Design the replaceable seat of a small paint pressure regulator, of which 250 a year are built. From the floor of its 25 mm chamber, an M12 × 1 hole goes 9.5 mm down, with a pocket at its mouth, 14.1 across and 1.15 deep, for an 11.5 × 1.5 O-ring. A stainless poppet with a 45 degree cone closes upward against the seat 8 mm below the floor; its 3 mm stem passes up through the seat and it opens by 0.7 mm. A 6 mm stud on that stem comes down to 4.3 mm above the floor. Solvent paint at up to 10 bar lies below the poppet, whose spring adds 7 N, and up to 1,200 cc/min must pass. The seat is changed from above with the stem in place.

Steel on steel would need lapping to hold paint, so I make the seat of acetal, which gives a little under the steel cone and stands the solvents. Thread, bore and sealing edge are turned in one chucking and therefore run true; the hexagon is milled afterwards.

The bore is 5 mm, which leaves 12.6 mm² round the 3 mm stem, more than the open poppet passes. Its lower end has a 45 degree countersink to 6.5 mm that matches the cone. Paint at 10 bar presses on 6.5 mm with 33 N, and with the spring the 13.5 mm² of land carries about 3 MPa.

The head is a 17 mm hexagon, so that a socket spanner passes over the stem. At 3 mm high it stays 1.3 mm below the stud. A neck of 10.3 mm under it makes room for the O-ring. That ring turns into a square-edged pocket 0.2 mm a side under its size, so it has to be greased.

The model, in CadQuery:

```python
"""Regulator seat. z runs downwards, and the chamber's floor is at z = 28."""

import math
import cadquery as cq

CHAMBER_END = 28
SEAT_END = 36
SEAT_FLATS, SEAT_HEAD, SEAT_SEAL = 17, 3, 11.5  # a socket spanner passes over the poppet's stem
GROOVE_WIDTH = 2

head = cq.Workplane("XY", origin=(0, 0, CHAMBER_END - SEAT_HEAD))

seat = (
    head.polygon(6, SEAT_FLATS / math.cos(math.radians(30)))
    .extrude(SEAT_HEAD)
    .intersect(head.circle((SEAT_FLATS + 2) / 2).extrude(SEAT_HEAD))
    # the seal's groove
    .faces(">Z").workplane(origin=(0, 0, 0))
    .circle((SEAT_SEAL - 1.2) / 2)
    .extrude(GROOVE_WIDTH)
    .faces(">Z").workplane(origin=(0, 0, 0))
    .circle(12 / 2)
    .extrude(SEAT_END - CHAMBER_END - GROOVE_WIDTH)
    .faces(">Z").edges().chamfer(0.7)
    # the bore, with a 0.75 chamfer
    .faces(">Z").workplane(origin=(0, 0, 0))
    .cskHole(5, 5 + 2 * 0.75, 90)
)

result = seat
```
